120 a year are needed of the part that joins a conveyor roller's tube to its hub at the driven end. The tube is 102 mm inside. The hub has a 58 mm seat that ends at a 61 mm collar on the side toward the roller's middle, and the part sits 3 mm inside the tube's end. A whole 500 kg pallet can rock over this roller. The bearing then carries up to 2.7 kN, and its centre lies 74 mm outboard of the part's outer face, so the joint is bent as well as loaded across. Through it also passes the drive's peak torque of 92 N m. The roller turns at 32 rpm, both ways, in a hall that is cleaned wet.

Bending decides the thickness: 2.7 kN at 77 mm from mid-thickness is about 210 N m, and it reverses with every turn. The torque is mild by comparison. At the hub's 29 mm radius it makes 3.2 kN, spread over 182 mm of weld.

A plain ring, laser cut from 6.35 mm stainless 304, is meant to bear this, which a life test has to confirm. Its strength in bending grows with the square of the thickness, so plate is a cheap way to get it, and turning the ring from bar would waste most of the metal. The outside is 101.6 mm and the bore 58.3 mm. The small play lets it slide into tube and onto hub without machining, and still leaves a tight gap for TIG welding. The collar sets it square and in place. There are no lightening holes, which would weaken it in bending and let dirt into the roller.

The part in CadQuery (millimetres):

```python
"""End drive disc."""

import cadquery as cq

ROLLER_D = 108
END_WALL = 3
END_DISC_T = 6.35
HUB_D = 54
HUB_STEP = 2
DRIVE_DISC_BORE = HUB_D + 2 * HUB_STEP

t = END_DISC_T
bore = DRIVE_DISC_BORE
wall = END_WALL

result = (
    cq.Workplane("XY")
    .circle((ROLLER_D - 2 * wall - 0.4) / 2)
    .circle((bore + 0.3) / 2)
    .extrude(t)
)
```
